This piece takes the drive torque from a mower's gearbox shaft into a wheel rim moulded in glass-filled nylon. The shaft is 12 mm across, with one flat 4.5 mm from its axis that runs over the last 18 mm to the shaft's end. Measure from that end: the piece may reach 20 mm inward along the shaft, and must not stand past the end, where a clamping sleeve bears. Across, there is room for 30 mm. The rim's socket will be moulded to whatever outside you choose, so keep the pressure on the nylon low. Peak torque is 13 N m in both directions. Wet grass and hose water reach it from the inboard side. We need 40,000 a year.

Set straight into nylon, the shaft's single flat would press on it with roughly 140 MPa at 13 N m, and the socket would soon be round. So the hub's job is to spread the torque.

A hexagon 22 mm across flats and 18 mm long does that. Counting half of each flat as loaded, the peak pressure comes to about 11 MPa, which wet glass-filled nylon can carry. Its corners have a 1 mm radius, so they don't cut into the socket. The length uses the whole flat of the shaft.

The bore follows the shaft's D shape with 0.06 mm of play on the diameter. The thinnest wall, between bore and hexagon, is 5 mm.

The section is the same from end to end, so it can be pressed between two plain punches round a core rod and sintered, with no broaching or milling. At 40,000 a year that pays for the die. Stainless powder is chosen because the wet reaches it.

CAD program (build123d, mm):

```python
"""Wheel hub."""

from math import sqrt
from build123d import *

SHAFT_D, SHAFT_FLAT, HUB_AF, HUB_L = 12, 4.5, 22, 18


def d_section(d, flat):
    """A round with one flat, which looks along +x."""
    y = sqrt(d * d / 4 - flat * flat)
    return Face(Wire([Edge.make_three_point_arc((flat, y), (-d / 2, 0), (flat, -y)), Edge.make_line((flat, -y), (flat, y))]))


with BuildPart() as hub:
    with BuildSketch():
        RegularPolygon(HUB_AF / 2, 6, major_radius=False)
        fillet(vertices(), 1)
        add(d_section(SHAFT_D + 0.06, SHAFT_FLAT + 0.03), mode=Mode.SUBTRACT)
    extrude(amount=-HUB_L)

result = hub.part
```
